In a piston dispenser a glass cylinder stands upright on a valve block. The part wanted here surrounds the glass and carries the stop that ends each stroke.

Heights are from the block's top face.
- Glass: 15 mm across, ending at 135 mm.
- Foot: clamped to the block by a ring with a 32 x 1.5 inside thread and a 21.9 mm hole.
- Top: a stop ring with a 20 x 1.5 inside thread, 7 mm deep, seats on the end. Its underside must lie at 127.5 mm. Above its thread a recess holds a 12 x 2 O-ring, squeezed to 1.5 mm, which presses the glass down onto the block.
- A sleeve slides along the outside on a 22 mm guide hole.
- Load: 40 N upwards on the stop ring, about 13 mm off the axis, and the O-ring's steady push of roughly 100 N.
- The stop's height sets the dose, so it should change little between 15 and 40 °C.
- Steam at 121 °C. 20,000 a year.

The job calls for a long tube with a flange at one end and a thread at the other. The load is small: at the thread's root, pull and bending together come to about 4 N/mm², the O-ring's push included. Length matters more. PP with 30 % glass grows roughly a third as much with heat as plain PP, and it bears steam.

The tube is 134.5 mm long, which puts the stop ring's underside at 127.5 mm. Its outside is 21.5 mm, 0.5 mm smaller than the sleeve's guide hole.

It is moulded on a long core that draws from the foot, so the bore has 0.5° of draft: 15.3 mm at the top, where it steadies the glass, and 17.6 mm at the foot. The wall there is still 1.9 mm.

The foot, 29 mm across and 2.5 mm thick, passes inside the clamping ring's thread. Its top falls by 0.15 mm towards the rim, so the ring bears on a band 0.8 mm wide, close to the tube.

CAD program (build123d, mm):

```python
"""Guard."""

from math import radians, tan
from build123d import *

DRAFT = 0.5
SLOPE = tan(radians(DRAFT))
GUARD_THREAD = (20, 1.5)
BOTTLE_H = 227.5
ADAPTER_DEPTH = 23
ADAPTER_H = 25.5
ADAPTER_NECK_H = 12.5
RING_H = 15.5
RING_DEPTH = 13
BLOCK_H = 54
STROKE = 100
GLASS_D = 15
GUARD_D, GUARD_FOOT_D, GUARD_FOOT_H = 21.5, 29, 2.5
STOP_DEPTH = 7
FULL_MARK = 13.5
SHELF_H = 6
ADAPTER_Z = BOTTLE_H - ADAPTER_DEPTH
BLOCK_Z = ADAPTER_Z + ADAPTER_H + ADAPTER_NECK_H
GUARD_Z = BLOCK_Z + BLOCK_H
RING_Z = GUARD_Z + GUARD_FOOT_H - RING_DEPTH  # lower end of the clamping ring, whose ceiling rests on the foot
SLEEVE_Z = RING_Z + RING_H + 3
STOP_Z = SLEEVE_Z + FULL_MARK + SHELF_H + STROKE
GUARD_L = STOP_Z + STOP_DEPTH - GUARD_Z


def half_section(*points, rounds=None):
    """Half the section of a round piece, from (radius, height); rounds gives a radius for the corners of that number."""
    with BuildSketch(Plane.XZ) as section:
        Polygon(*points, align=None)
        for corner, radius in (rounds or {}).items():
            fillet(section.vertices().sort_by_distance(points[corner])[0], radius)
    return section.sketch


r, thread, bore, thread_from = GUARD_D / 2, GUARD_THREAD[0] / 2, GLASS_D / 2 + 0.15, GUARD_L - STOP_DEPTH - 2
with BuildPart() as guard:
    revolve(half_section((bore + GUARD_L * SLOPE, 0), (GUARD_FOOT_D / 2, 0), (GUARD_FOOT_D / 2, GUARD_FOOT_H - 0.15), (r + 1, GUARD_FOOT_H),
                         (r, GUARD_FOOT_H), (r, thread_from - 1), (thread, thread_from), (thread, GUARD_L - 0.8), (thread - 0.8, GUARD_L), (bore, GUARD_L)), Axis.Z)

result = guard.part
```
